- Holds a pull-off side cover of a floor robot at two heights, beside a drive wheel.
- Datum: underside of the robot's 3 mm floor plate, and the robot's centreline.
- Fixing: one M5 thread in the plate, 217 mm from the centreline, reached from below.
- The cover's two 7 mm ball studs point inward, 55 and 140 mm below the datum, in the same cross plane as the thread. Each snaps into a bought rubber grommet made for a 10 mm hole in 3 mm sheet; the sheet's outer face must lie 234 mm from the centreline.
- Each stud pulls outward with up to 40 N before it lets go.
- Room: the tyre's outer face is at 198, the cover's inside at 248.
- Wheel spray and cleaner reach it.
- 3,000 a year.

Two grommets in line below one screw suggest a simple angle. It is laser cut from 3 mm S355, which the grommets need anyway, bent once and zinc plated against spray.

The foot reaches 27 mm inward, 9 short of the tyre's plane, with a 5.5 mm hole 17 mm from the outer face. The leg carries 10 mm holes at 55 and 140 mm.

Pulling both studs loads the leg most just below the bend: 40 N x (49 + 134) mm = 7.3 Nm. There it is 40 mm wide, so the stress is 7,300 / (40 x 3² / 6) = 122 MPa, about a third of yield. The moment falls toward the tip, so the leg tapers to 20 mm, which still leaves over 5 mm of steel beside the lower hole.

The model, in FreeCAD:

```python
"""Skirt post. Holds the skirt at its top and at its hem.

Drawn upside down: z = 0 is the underside of the floor plate, and z runs down from it. y = 0 is the sheet's outer face, and y runs inward.
"""

import math
import FreeCAD as App
import Part
from FreeCAD import Vector

Y = Vector(0, 1, 0)
Z = Vector(0, 0, 1)
CLEAR = {3: 3.4, 4: 4.5, 5: 5.5, 6: 6.6, 8: 9}  # ISO 273 clearance holes

THICK = 3
BRACKET_WIDTH = 40
BRACKET_FOOT = 17
CATCH_HOLE = 10
SKIRT_LEGS = (55, 140)


def holes(d, starts, way, depth):
    return [Part.makeCylinder(d / 2, depth, Vector(*start), way) for start in starts]


def flange(start, end, out, up, t, height):
    """A square bend of inside radius t and its leg. Start and end lie on the sharp outside corner; the sheet ends 2 t before it."""
    start, end = Vector(*start), Vector(*end)

    def at(u, v):
        return start + out * u + up * v

    def bend(r):
        return at(-2 * t + r * math.sqrt(0.5), 2 * t - r * math.sqrt(0.5))

    section = Part.Wire([
        Part.Arc(at(-2 * t, 0), bend(2 * t), at(0, 2 * t)).toShape(),
        Part.makePolygon([at(0, 2 * t), at(0, height)]).Edges[0],
        Part.makePolygon([at(0, height), at(-t, height)]).Edges[0],
        Part.makePolygon([at(-t, height), at(-t, 2 * t)]).Edges[0],
        Part.Arc(at(-t, 2 * t), bend(t), at(-2 * t, t)).toShape(),
        Part.makePolygon([at(-2 * t, t), at(-2 * t, 0)]).Edges[0],
    ])
    return Part.Face(section).extrude(end - start)


eye = CATCH_HOLE
legs = SKIRT_LEGS
width = BRACKET_WIDTH

half = width / 2
top = max(legs) + 11
left = [(half, 2 * THICK), (half, 20), (10, top)]
corners = [Vector(x, 0, z) for x, z in left + [(-x, z) for x, z in left[::-1]]]
plate = Part.Face(Part.makePolygon(corners + corners[:1])).extrude(Y * THICK)
top_corners = [
    e for e in plate.Edges
    if abs(e.CenterOfMass.z - top) < 0.01 and abs(e.CenterOfMass.y - THICK / 2) < 0.01
]
plate = plate.makeFillet(6, top_corners)

bracket = plate.fuse(flange((-half, 0, 0), (half, 0, 0), -Z, Y, THICK, BRACKET_FOOT + 10))
bracket = bracket.removeSplitter()
bracket = bracket.cut(
    holes(eye, [(0, 0, leg) for leg in legs], Y, THICK)
    + holes(CLEAR[5], [(0, BRACKET_FOOT, 0)], Z, THICK)
)

result = bracket
Part.show(result)
```
